Job: seal the underside of a ceramic-disc cartridge in a shower valve. Datum is the chamber's flat floor. The fixed disc, 17 mm across, stands 2.3 mm above it. Two water ports pass between floor and disc, 8.6 mm apart about the centre, each lined by a thin metal sleeve 6 mm across.

Water at 5 bar surrounds the seal, while either port may be empty. The seal must also push the discs together, since nothing else preloads them. Before fitting, the cartridge is handled as a loose unit and this piece must stop its contents from falling out; the plastic shell's mouth has a 17.5 mm bore, cut open by two opposite 9 mm gaps in line with the ports.

Hot and cold drinking-quality water, for years. 40,000 a year.

One rubber piece has to seal, act as a spring and close the cartridge. It is pressed in EPDM, which stands hot water.

The sealing part is a pad with round ends, 17 x 8.4 mm and 3 mm thick. In the 2.3 mm gap it is squeezed by 0.7 mm, or 23%, which seals both faces and loads the discs. Its two holes are 5.8 mm, so they grip the 6 mm sleeves, and the sleeves stop the outside pressure from pushing rubber into an empty port. Each port has at least 1.3 mm of rubber round it.

A thinner web, 1.4 mm thick and 17.8 mm across, surrounds the pad at mid-height. It is 0.3 mm larger than the shell's mouth and grips there, holding the stack in. It stands 0.45 mm clear of floor and disc, so it adds nothing to the squeeze and leaves the pad room to bulge.

CAD program (OpenSCAD, mm):

```openscad
// Base gasket. Its pad seals both ports and presses the discs together; its web grips the shell's mouth and closes the cartridge

$fn = 96;

DISC_D = 17;
WAY_R = 4.3;
GASKET = 3;
GASKET_GAP = 2.3;
GASKET_WEB = 1.4;
SLEEVE_D = 6;
SHELL_BORE = 17.5;

eps = 0.01;

module pad() {
    linear_extrude(GASKET, center = true)
        hull()
            for (y = [-WAY_R, WAY_R])
                translate([0, y])
                    circle(d = DISC_D - 2 * WAY_R);
}

module web() {
    cylinder(h = GASKET_WEB, d = SHELL_BORE + 0.3, center = true);
}

module gasket() {
    translate([0, 0, GASKET_GAP / 2])
        difference() {
            union() {
                pad();
                web();
            }
            for (y = [-WAY_R, WAY_R])
                translate([0, y, 0])
                    cylinder(h = GASKET + 2 * eps, r = SLEEVE_D / 2 - 0.1, center = true);
        }
}

gasket();
```
